Along the upper left edge of a machine enclosure, a rail joins the front and rear roof rails, which are 40 mm square and stand 1,120 mm apart. From the front end, an 8 mm window pane enters it from below over the first 295 mm, and an upright with an M8 core butts against its underside at 315 mm. A 3 mm roof sheet lies on top and is screwed down with M6 at 80, 560 and 1,040 mm. A thin filler strip is screwed to the inner side with M6 at 380, 710 and 1,040 mm. The outer side is visible and gets wiped down. The roof puts about 100 N on it, spread out. 25 cells a year, one rail each.

Three of the four sides need a groove or a row of threads, and the fourth should be smooth. A stock 40 x 40 profile in anodised 6063-T6, with one side closed, gives that without machining.

It is sawn to 1,120 mm, and the closed side faces out. The lower slot, 8.4 mm wide and 12 mm deep, takes the pane. The upper and inner slots take M6 slot nuts, so roof and filler need no drilled holes here and can be shifted to fit. Brackets at the ends use the same slots.

The only drilling is for the upright: one M8 hole 315 mm from the front end, opened out from above so that the countersunk head sinks to the slot's floor. Nothing then stands up under the roof, and 28 mm of the profile's height is left to clamp.

A bar that is only sawn would leave the upright with nothing to be screwed to. The hole is 9 mm right through on the slot's middle line. From above, a 21 mm drill opens it 11.5 mm deep at full width, and a 90° countersink for the 18 mm head lets it lie flush with the slot's floor, 12 mm down.

The part in CadQuery (millimetres):

```python
"""Left top rail: z runs back from its front end, x points up, and the closed outer side faces -y. The upright's screw enters from above."""

import cadquery as cq

DEPTH = 1200
BAR, HALF = 40, 20  # profile 40 x 40, slot 8
SLOT, LIP, SLOT_DEPTH, CORE, BAR_R = 8.4, 4.5, 12, 6.8, 3
SIDE = DEPTH - 2 * BAR
LEFT_MULLION_Y = 355

# A slot 8 that opens upward
half = [(SLOT / 2, 1), (SLOT / 2, -LIP), (10, -LIP), (10, -7), (4.5, -SLOT_DEPTH)]
slot = (
    cq.Workplane("XY", origin=(0, HALF, 0))
    .polyline(half + [(-x, y) for x, y in half[::-1]])
    .close()
    .extrude(SIDE)
)

# The closed side's chamber
chamber = (
    cq.Workplane("XY", origin=(0, -HALF, 0))
    .polyline([(-10, 3), (10, 3), (10, 7), (4.5, SLOT_DEPTH), (-4.5, SLOT_DEPTH), (-10, 7)])
    .close()
    .extrude(SIDE)
)

rail = (
    cq.Workplane("XY")
    .rect(BAR, BAR)
    .extrude(SIDE)
    .edges("|Z")
    .fillet(BAR_R)
    .cut(cq.Workplane("XY").circle(CORE / 2).extrude(SIDE))
    .cut(chamber)
)
for angle in (0, 90, 270):
    rail = rail.cut(slot.rotate((0, 0, 0), (0, 0, 1), angle))

# The upright's M8 screw: room for its head, the clearance hole, and the countersink at the slot's floor
UPRIGHT_Z, SEAT_X = LEFT_MULLION_Y - BAR, HALF - SLOT_DEPTH
head_r, sink_r = 21 / 2, 8.96
head_x = SEAT_X + 0.5
axis = cq.Workplane("XY", origin=(0, 0, UPRIGHT_Z))
head_room = (
    axis.polyline([(HALF + 0.5, 0), (HALF + 0.5, head_r), (head_x, head_r), (head_x - 0.6 * head_r, 0)])
    .close()
    .revolve(360, (0, 0, 0), (1, 0, 0))
)
countersink = (
    axis.polyline([(SEAT_X, 0), (SEAT_X, sink_r), (SEAT_X - sink_r, 0)])
    .close()
    .revolve(360, (0, 0, 0), (1, 0, 0))
)
clearance = cq.Workplane("YZ", origin=(0, 0, UPRIGHT_Z)).circle(9 / 2).extrude(BAR, both=True)

result = rail.cut(head_room).cut(clearance).cut(countersink)
```
